A valve lever must stay put at shut and open until the user's thumb frees it. Design the piece that does this, 10,000 a year, splashed with water-glycol.

Datum: a 2 mm pivot pin across the lever; y runs toward the valve stem, z away from the pipe. The piece lies in a slot 5 mm wide with its roof at z 3.1, closed at y 12.5 and open outward from y -2.5. From there to y -9.5 there is room under the arm, and the thumb can reach in past the arm's edge, 4.5 mm from the slot's middle toward -x, which is on the left when facing the stem with the pipe below.

Below, the fixed pad has a 4.5 mm hole at y 9 for each end position, with its floor at z -4.4; the track between them is at z -3.4. A spring 2.8 mm across, 5.5 mm long when fitted, pushes down from z 4.5 at y 4.4, with 2.7 to 5.6 N. A forced lever loads the hole's edge with 217 N. Thumb force: below 30 N.

The thumb is on one side of the pivot and the holes are on the other, so a rocker does the job: press the knob toward the pipe and the tooth lifts. At 14° the nose meets the slot's roof, with the tooth clear of the pad.

The knob's centre is 5.8 mm from the pivot and the spring 4.4 mm, so the thumb needs 5.6 × 4.4 / 5.8 = 4 N. The knob is 5.4 mm across and reaches 8 mm sideways, 3.5 mm past the arm's edge.

The tooth is 3.5 mm thick and rests on the hole's floor. Under 217 N, with 1.6 mm of overhang, it bends at 347 / 4.21 = 82 MPa, which 304 takes. The beam is 4.6 mm wide, for 0.2 mm a side in the slot, and a 3 mm pocket keeps the spring upright.

At this number I have it metal injection moulded, with a slide for the pocket. No wall is over 6 mm thick. The 2.2 mm pivot eye is drilled afterwards.

The part in OpenSCAD (millimetres):

```openscad
// Catch.

$fn = 96;

CATCH_LIFT = 14;
PLATE_Z = 30.6;
CATCH_W = 4.6;
PIVOT_Z = 27.5;
KNOB_D = 5.4;
KNOB_Y = -5.8;
KNOB_X = -8;
// from the pivot
TOOTH_D = 3.5;
TOOTH_Y = 8.8;
TOOTH_Z = -4.4;
CATCH_NOSE = 10.8;
NOSE_TOP = (PLATE_Z - PIVOT_Z - CATCH_NOSE * sin(CATCH_LIFT)) / cos(CATCH_LIFT);  // meets the plate at full lift
CATCH_SPRING_Y = 4.4;
CATCH_SPRING_Z = 26.5;
CATCH_POCKET = 3;
PIVOT_EYE = 2.2;

half = CATCH_W / 2;
EDGE_R = 0.5;

// A bar along y with its top at z = 0 and both long top edges rounded.
module rounded_bar(y0, y1, depth) {
    translate([0, y1, 0])
        rotate([90, 0, 0])
            linear_extrude(y1 - y0)
                hull() {
                    for (side = [-1, 1])
                        translate([side * (half - EDGE_R), -EDGE_R])
                            circle(r = EDGE_R);
                    translate([-half, -depth])
                        square([CATCH_W, depth - EDGE_R]);
                }
}

// The top is level behind the pivot and slopes down to the nose in front of it.
module rocker() {
    slope = atan2(half - NOSE_TOP, CATCH_NOSE);
    translate([0, 0, half])
        intersection() {
            rounded_bar(KNOB_Y, CATCH_NOSE, CATCH_W);
            rotate([-slope, 0, 0])
                rounded_bar(2 * KNOB_Y, 2 * CATCH_NOSE, 2 * CATCH_W);
        }
}

module knob() {
    translate([0, KNOB_Y, 0])
        rotate([0, 90, 0])
            rotate_extrude()
                polygon([
                    [0, KNOB_X],
                    [KNOB_D / 2 - 0.6, KNOB_X],
                    [KNOB_D / 2, KNOB_X + 0.6],
                    [KNOB_D / 2, half],
                    [0, half]
                ]);
}

module tooth() {
    translate([0, TOOTH_Y, TOOTH_Z])
        cylinder(d = TOOTH_D, h = -TOOTH_Z);
}

// A rocker about its origin: the knob at one end lifts the tooth at the other.
module catch_blank() {
    union() {
        rocker();
        knob();
        tooth();
    }
}

module pivot_eye() {
    rotate([0, 90, 0])
        cylinder(d = PIVOT_EYE, h = 2 * CATCH_W, center = true);
}

module spring_pocket() {
    translate([0, CATCH_SPRING_Y, CATCH_SPRING_Z - PIVOT_Z])
        cylinder(d = CATCH_POCKET, h = 5);
}

difference() {
    catch_blank();
    pivot_eye();
    spring_pocket();
}
```
